- Job: keep a 9 mm toothed belt from running off the lower end of a motor pulley.
- Datum: the pulley's end face, on the motor axis.
- Pulley: 30.7 mm across its teeth, with a fixed rim at its upper end. The belt's back runs on a 34.1 mm circle.
- Shaft: 14 mm, with a key 5 mm wide whose top is 9 mm from the axis. The key runs on past the pulley.
- A brake hub, 23 mm across, is clamped against this part by the shaft's end screw, at about 5 kN. Its face lies 1 mm from the datum.
- The brake's fixed body, 62 mm across, starts 2 mm from the datum.
- Speed: up to 5,950 rpm, in both directions. Dry.
- Needed: 1,000 a year.

With only 1 mm between pulley and brake hub, the flange is a plain disc of 1 mm DC01 sheet, laser-cut and zinc-plated. A rim turned on the pulley at this end would block the cutter for the teeth, which can enter only from here because of the fixed rim at the other end, so the flange is a separate part.

At 36 mm across it stands about 1 mm above the belt's back, enough to guide the edge. It stays 1 mm from the fixed brake body.

The hole is 14.3 mm, with a slot 5.4 mm wide that reaches 9.5 mm from the axis. The key therefore passes with play and puts no torque into the thin sheet. The disc is simply clamped between pulley and hub: 5 kN over the hub's ring of roughly 250 mm² is 20 MPa, which soft steel carries easily.

The model, in build123d:

```python
"""J3 pulley flange. z = 0 is its face on the brake hub; the datum, the pulley's end face, lies at z = 1."""

import math
from typing import NamedTuple
from build123d import *

FLANGE_SHEET = 1


class Pulley(NamedTuple):
    """An HTD pulley and the heights between which it is toothed."""
    teeth: int
    pitch: int
    z: tuple

    pitch_d = property(lambda p: p.teeth * p.pitch / math.pi)
    d = property(lambda p: round(p.pitch_d - {3: 0.76, 5: 1.14}[p.pitch], 2))
    groove = property(lambda p: {3: 1.9, 5: 3.2}[p.pitch])
    groove_circle = property(lambda p: p.d - {3: 0.6, 5: 1.1}[p.pitch])
    relief = property(lambda p: {3: 2.5, 5: 5}[p.pitch])  # the cutter that breaks the corners of the teeth
    relief_circle = property(lambda p: p.d + {3: 1.2, 5: 3.2}[p.pitch])
    flange = property(lambda p: round(p.d + 5))


class Belt(NamedTuple):
    driver: Pulley
    driven: Pulley
    length: int
    width: int

    ratio = property(lambda b: b.driven.teeth / b.driver.teeth)

    @property
    def centres(self):
        free = self.length - math.pi * (self.driver.pitch_d + self.driven.pitch_d) / 2
        return round((free + math.sqrt(free ** 2 - 2 * (self.driven.pitch_d - self.driver.pitch_d) ** 2)) / 4, 1)


LIFT_BELT = Belt(Pulley(20, 5, (56.5, 66.5)), Pulley(35, 5, (55, 68)), 325, 9)


class Servo(NamedTuple):
    square: float
    length: float
    cap: float  # the encoder's diameter
    pilot: float
    circle: float
    thread: int
    shaft: float
    shaft_l: float
    shoulder: float  # from the motor's mounting flange to the pulley
    key: float
    keyway: float  # from the axis, DIN 6885
    end_thread: int
    plate: float  # thickness of the plate under it
    sockets: dict  # places of their mouths


J3_MOTOR = Servo(square=60, length=70, cap=48, pilot=50, circle=70, thread=5, shaft=14, shaft_l=30, shoulder=6, key=5, keyway=9.3, end_thread=5,
                 plate=8, sockets={"power": (-20, 20, 60), "encoder": (-28, -6, 62)})


def flange_plan(rim, hole, motor=None):
    with BuildSketch() as plan:
        Circle(rim.flange / 2)
        Circle(hole / 2, mode=Mode.SUBTRACT)
        if motor:
            Rectangle(motor.keyway + 0.2, motor.key + 0.4, align=(Align.MIN, Align.CENTER), mode=Mode.SUBTRACT)
    return plan.sketch


J3_FLANGE = (LIFT_BELT.driver, J3_MOTOR.shaft + 0.3, J3_MOTOR)
sizes = J3_FLANGE
thickness = FLANGE_SHEET

with BuildPart() as flange:
    extrude(flange_plan(*sizes), thickness)

result = flange.part
```
